- Covers the middle of a small indoor quadcopter and keeps its power button in place. 200,000 a year.
- Datum: aircraft centre, floor z 0, y forward. It stands on a star-shaped plinth whose top is at z 34.
- The plinth has 1.6 mm holes at (±11, 0) and a 1.8 mm hole at (0, 12), all reached from below before the shells are closed.
- The button, at (0, -9), is 6.4 across, with a tail 3.4 wide that reaches 6.5 rearward. Its 8.6 mm flange rests with its top at z 39.65 and may rise 0.35 before the canopy stops it. The tail must keep the button from turning.
- Guard rings of 42.25 radius stand round the rotor axes at (±42.75, ±42.75).
- Keep below z 48. A ceiling pushes on it with 1.2 N.

It is a light cover that must hold a crisp keyhole, so it is moulded in ABS with 1 mm walls, and everything inside opens downward.

The flange's limit puts the roof's underside at z 40 and its top at z 41. The keyhole leaves 0.3 mm round the button and 0.4 mm on each side of its tail, so the button slides but cannot turn.

Four flat facets, 45.4 across at the skirt and 32.8 at the top, alternate with four hollow ones. At the skirt the hollow ones are struck at 43.6 mm about the rotor axes, which keeps the canopy 1.3 mm clear of the guard rings.

Two bosses hang from the roof over the plinth's outer holes and take 1.4 mm screws from below, so no head shows. A tapered peg enters the front hole and locates the canopy while they are driven.

The model, in FreeCAD:

```python
"""Canopy."""

import math

import FreeCAD as App
import Part
from FreeCAD import Vector

ROTOR_PITCH = 85.5
ARM = ROTOR_PITCH / math.sqrt(2)  # centre to rotor axis
DRAFT = 1
LEAN = math.tan(math.radians(DRAFT))
RING_TOP = 34
SMALL_BOSS_D = 3.2
SMALL_PILOT = 1.1
CANOPY_TOP, CANOPY_SKIRT, CANOPY_WALL = 41, 36.3, 1
CANOPY_BASE, CANOPY_CROWN = 22.7, 16.4  # centre to the four flat facets
CANOPY_BASE_ARC, CANOPY_CROWN_ARC = 43.6, 47.3  # about the rotor axes
CANOPY_SCREW_X, PEG_Y, PEG_D = 11, 12, 1.6
BUTTON_Y = -9
BUTTON_D = 6.4
BUTTON_PLAY, SLIT = 0.3, 0.4  # round the button, and beside its tail
TAIL_W, TAIL_L = 3.4, 6.5  # a tail between the slits keeps the button from turning


def rotor_axes():
    """The four rotor axes, with x pointing outward along the diagonal."""
    out = App.Placement(Vector(ARM, 0, 0), App.Rotation())
    return [
        App.Placement(Vector(0, 0, 0), App.Rotation(Vector(0, 0, 1), angle)) * out
        for angle in (45, 135, 225, 315)
    ]


def post(x, y, d, z0, z1):
    """A round boss or hole, d across at z0, that narrows by the draft toward z1."""
    height = abs(z1 - z0)
    narrow = d / 2 - height * LEAN
    return Part.makeCone(d / 2, narrow, height, Vector(x, y, z0), Vector(0, 0, z1 - z0))


def square(half, z):
    corners = [(-half, -half), (half, -half), (half, half), (-half, half), (-half, -half)]
    return Part.makePolygon([Vector(x, y, z) for x, y in corners])


def canopy_body(inset=0.0):
    """Four flat facets and four hollow ones, on a low skirt."""
    top, rise = CANOPY_TOP - inset, CANOPY_TOP - CANOPY_SKIRT

    def flank(base, crown, inward):
        slope = (crown - base) / rise
        at = lambda z: base + slope * (z - CANOPY_SKIRT) + inward * inset * math.hypot(1, slope)
        knee = CANOPY_SKIRT - inset * (math.hypot(1, slope) - 1) / abs(slope)
        return [(at(knee) - inward * (knee - RING_TOP) * LEAN, RING_TOP), (at(knee), knee), (at(top), top)]

    flat, hollow = flank(CANOPY_BASE, CANOPY_CROWN, -1), flank(CANOPY_BASE_ARC, CANOPY_CROWN_ARC, 1)
    body = Part.makeLoft([square(half, z) for half, z in flat], True, True)

    lower, upper = [
        Part.makeCone(r0, r1, z1 - z0, Vector(0, 0, z0))
        for (r0, z0), (r1, z1) in zip(hollow, hollow[1:])
    ]
    cutter = lower.fuse(upper)
    for axis in rotor_axes():
        body = body.cut(cutter.transformed(axis.toMatrix()))
    return body


def canopy_skin():
    skin = canopy_body()
    rim = [e for e in skin.Edges if e.CenterOfMass.z > CANOPY_TOP - 0.01]
    return skin.makeFillet(0.4, rim)


roof = CANOPY_TOP - CANOPY_WALL
canopy = canopy_skin().cut(canopy_body(CANOPY_WALL))

# the keyhole for the button and its tail
hole_r = BUTTON_D / 2 + BUTTON_PLAY
tail_x = TAIL_W / 2 + SLIT
neck_y = BUTTON_Y - math.sqrt(hole_r**2 - tail_x**2)
tail_y = BUTTON_Y - TAIL_L - BUTTON_PLAY
neck_right, neck_left = Vector(tail_x, neck_y, roof), Vector(-tail_x, neck_y, roof)
tail_left, tail_right = Vector(-tail_x, tail_y, roof), Vector(tail_x, tail_y, roof)
keyhole = Part.Wire([
    Part.Arc(neck_right, Vector(0, BUTTON_Y + hole_r, roof), neck_left).toShape(),
    Part.LineSegment(neck_left, tail_left).toShape(),
    Part.LineSegment(tail_left, tail_right).toShape(),
    Part.LineSegment(tail_right, neck_right).toShape(),
])
canopy = canopy.cut(Part.Face(keyhole).extrude(Vector(0, 0, CANOPY_WALL)))

posts = [post(0, PEG_Y, PEG_D + 0.2, roof, RING_TOP - 1.4)]
for x in (-CANOPY_SCREW_X, CANOPY_SCREW_X):
    posts.append(post(x, 0, SMALL_BOSS_D + 0.1, roof, RING_TOP))
canopy = canopy.multiFuse(posts).removeSplitter()
for x in (-CANOPY_SCREW_X, CANOPY_SCREW_X):
    canopy = canopy.cut(post(x, 0, SMALL_PILOT + 0.1, RING_TOP, roof - 0.3))

result = canopy
Part.show(result)
```
